We need the long side panel of a hood that covers valves and wiring on a tracked machine; the same panel serves left and right, 120 a year.

Datum: deck level, mid-length, on the panel's outer face. The front and rear panels share this section: an upright wall to 265, a 45° shoulder going 100 inward, then an upright rail to 490. Their outer faces are 850 apart, and their ends stop at your panel's inner face, to be welded there. A flat tray closes the top inside the rail at 373; it has two 20 mm drains in its front corners.

M8 screws enter tabs on the deck at 28 up and 362 either side. The rail guards hose couplings, serves as a handhold and must let water run off. On the left, a slurry hose of about 100 N lies along the edge where wall and shoulder meet, held by two hooks that we weld to the wall afterwards, 105 ahead of mid-length and 385 behind it. Spray, mud and knocks are normal.

Wall, shoulder and rail can be one sheet, so I fold them from a single 2.5 mm S235 blank with two 45° bends of 3 mm inner radius. The bends stiffen a panel 850 long that would drum if it were flat, and they save two long welds.

The wall is full length and covers the ends of the front and rear panels, which gives a plain corner seam. The shoulder's ends are mitred to meet theirs, and the rail is 650 long.

Five rounded triangles, 114 apart and alternately turned over, open the rail. They are about 66 wide near the base, so fingers can hook in, and the slanting struts between them keep it braced. They start about 20 above the tray, so they let out only water that stands deeper; the tray's drains take the rest.

The screw holes are 9 for M8, because a welded hood never lands exactly on its tabs. Laser and brake need no special tools. Edges that hands meet are brushed back 0.3 before folding.

The model, in build123d:

```python
"""Hood side."""

import math
from build123d import *

EDGE_BREAK = 0.3
HOOD_T = 2.5
HOOD_R = 3
HOOD_REAR = -730
HOOD_FRONT = 120
HOOD_WALL, HOOD_SLOPE, HOOD_RAIL = 265, 100, 125
HOOD_LONG = (HOOD_FRONT - HOOD_REAR) / 2
BOOM_WAY, BOOM_WAY_H = 125, 100  # only for a panel with an opening; this one has none
RAIL_PITCH = 114
WINDOW_HALF = 270
HOOD_SCREW_F = 362
HOOD_SCREW_Z = 24


def plus(*points):
    return tuple(sum(v) for v in zip(*points))


def polar(length, angle):
    return length * math.cos(math.radians(angle)), length * math.sin(math.radians(angle))


def outline(corners, closed=True):
    """Lines and tangent arcs through corners (x, y), (x, y, fillet) and (x, y, 0, radius), which wrap a circle, anticlockwise."""
    nodes = [(Vector(c[0], c[1]), *(*c[2:], 0, 0)[:2]) for c in corners]
    runs = []
    for (a, _, ra), (b, _, rb) in zip(nodes, nodes[1:] + nodes[:closed]):
        way = (b - a).normalized().rotate(Axis.Z, math.degrees(math.asin((ra - rb) / (b - a).length)))
        out = Vector(way.Y, -way.X)
        runs.append([a + out * ra, b + out * rb, way])
    arcs = {}
    for k in range(not closed, len(runs)):
        (point, fillet_r, wrap), before, after = nodes[k], runs[k - 1], runs[k]
        if fillet_r:
            back = fillet_r * math.tan(math.radians(before[2].get_angle(after[2])) / 2)
            before[1], after[0] = point - before[2] * back, point + after[2] * back
        if fillet_r or wrap:
            arcs[k] = [Edge.make_tangent_arc(before[1], before[2], after[0])]
    return [edge for k, run in enumerate(runs) for edge in arcs.get(k, []) + [Edge.make_line(run[0], run[1])]]


def profile(*corners):
    return Face(Wire(outline(corners)))


def upward(face):
    return face if face.normal_at().Z > 0 else -face


def sector(centre, inner, outer, start, end):
    arcs = [Edge.make_three_point_arc(*(plus(centre, polar(r, a)) for a in (start, (start + end) / 2, end))) for r in (inner, outer)]
    return upward(Face(Wire(arcs + [Edge.make_line(arcs[0] @ k, arcs[1] @ k) for k in (0, 1)])))


def holes(diameter, *centres):
    return [Face(Wire.make_circle(diameter / 2)).moved(Location(c)) for c in centres]


def plate(shape, thickness, *cutouts):
    """A sketch with its cut-outs, extruded evenly about z = 0."""
    with BuildPart() as part:
        with BuildSketch():
            add(shape)
            for cutout in cutouts:
                add(upward(cutout), mode=Mode.SUBTRACT)
        extrude(amount=thickness / 2, both=True)
    return part.part


def broken(blank, edge, square_at=lambda rim: rim.is_closed):
    """A flat or folded blank, chamfered along both sides of its cut edges; as a rule its round holes stay square."""
    if not edge:
        return blank
    with BuildPart() as part:
        add(blank)
        owners = {}
        for face in part.faces():
            for rim in face.edges():
                owners.setdefault(rim, []).append(face)
        smooth = {rim for rim, faces in owners.items() if faces[0].normal_at(rim @ 0.5).dot(faces[-1].normal_at(rim @ 0.5)) > 0.9999}
        skins = list(part.faces().sort_by(SortBy.AREA)[-2:])
        for face in skins:
            skins += dict.fromkeys(other for rim in face.edges() if rim in smooth for other in owners[rim] if other not in skins)
        chamfer([rim for face in skins for rim in face.edges() if rim not in smooth and not square_at(rim)], edge)
    return part.part


def block(xs, ys, zs):
    return Solid.make_box(xs[1] - xs[0], ys[1] - ys[0], zs[1] - zs[0], Plane((xs[0], ys[0], zs[0])))


def rail_hole(x, up):
    z, s = HOOD_WALL + HOOD_SLOPE + 62, 1 if up else -1
    return profile(*[(x + s * u, z + s * v, r) for u, v, r in ((-38, -31, 13), (38, -31, 13), (25, 8, 50), (0, 41, 12), (-25, 8, 50))])


edge = EDGE_BREAK
half = HOOD_LONG
lap = HOOD_T + 0.1
rail_holes = 5
first_up = 0
edge = edge
screws = [(s * HOOD_SCREW_F, HOOD_SCREW_Z + 4) for s in (1, -1)]
opening = None

t, r, top = HOOD_T, HOOD_R, HOOD_WALL + HOOD_SLOPE + HOOD_RAIL
knee = HOOD_WALL - (r + t) * math.tan(math.pi / 8)
neck = HOOD_WALL + HOOD_SLOPE + r * math.tan(math.pi / 8)
slope = HOOD_SLOPE * math.sqrt(2) - (2 * r + t) * math.tan(math.pi / 8)
wall, rail = half - t - 0.1 + lap, half - HOOD_SLOPE - t - 0.1 + lap
low, high = half - t - 1.1, half - HOOD_SLOPE - t - 0.1
shoulder = Plane((0, *plus((r + t, knee), polar(r + t, 135))), x_dir=(1, 0, 0), z_dir=(0, -1, 1))
slant = broken(plate(profile((-low, 0), (low, 0), (high, slope), (-high, slope)), t), edge, lambda rim: abs((rim % 0.5).X) > 0.999)
with BuildPart() as part:
    with BuildSketch(Plane.XZ):
        add(profile((-wall, 0), (wall, 0), (wall, knee - 4), (low, knee), (-low, knee), (-wall, knee - 4)))
        for cutout in holes(9, *screws):
            add(cutout, mode=Mode.SUBTRACT)
    extrude(amount=-t)
    extrude(Plane.YZ * sector((r + t, knee), r, r + t, 135, 180), low, both=True)
    add(shoulder.offset(-t / 2) * slant)
    extrude(Plane.YZ * sector((HOOD_SLOPE - r, neck), r, r + t, -45, 0), high, both=True)
    with BuildSketch(Plane.XZ.offset(-HOOD_SLOPE)):
        add(profile((-high, neck), (high, neck), (rail, neck + 4), (rail, top), (-rail, top), (-rail, neck + 4)))
        for k in range(rail_holes):
            add(rail_hole((k - (rail_holes - 1) / 2) * RAIL_PITCH, (k + first_up) % 2), mode=Mode.SUBTRACT)
    extrude(amount=-t)
    if opening:
        left, right = opening - WINDOW_HALF, opening + WINDOW_HALF
        add(block((left, right), (-1, t + 1.5), (0, HOOD_WALL + 1.5)), mode=Mode.SUBTRACT)
        way = [(opening + x, y, radius) for x, y, radius in ((BOOM_WAY + 30, 34, 30), (BOOM_WAY, BOOM_WAY_H, 30), (-BOOM_WAY, BOOM_WAY_H, 30), (-BOOM_WAY - 30, 34, 30))]
        extrude(shoulder * profile((left, -8), (right, -8), (right, 34, 28), *way, (left, 34, 28)), t + 1, both=True, mode=Mode.SUBTRACT)

def seam(rim):  # the shoulder's ends are broken already; the bends' ends and those under a lap lie in the corner weld
    middle = rim @ 0.5
    return abs(middle.X) > half - middle.Y - 2 * (t + r) and middle.Z > t and not (lap and abs((rim % 0.5).Z) > 0.999)

result = broken(part.part, edge, lambda rim: rim.is_closed or seam(rim))
```
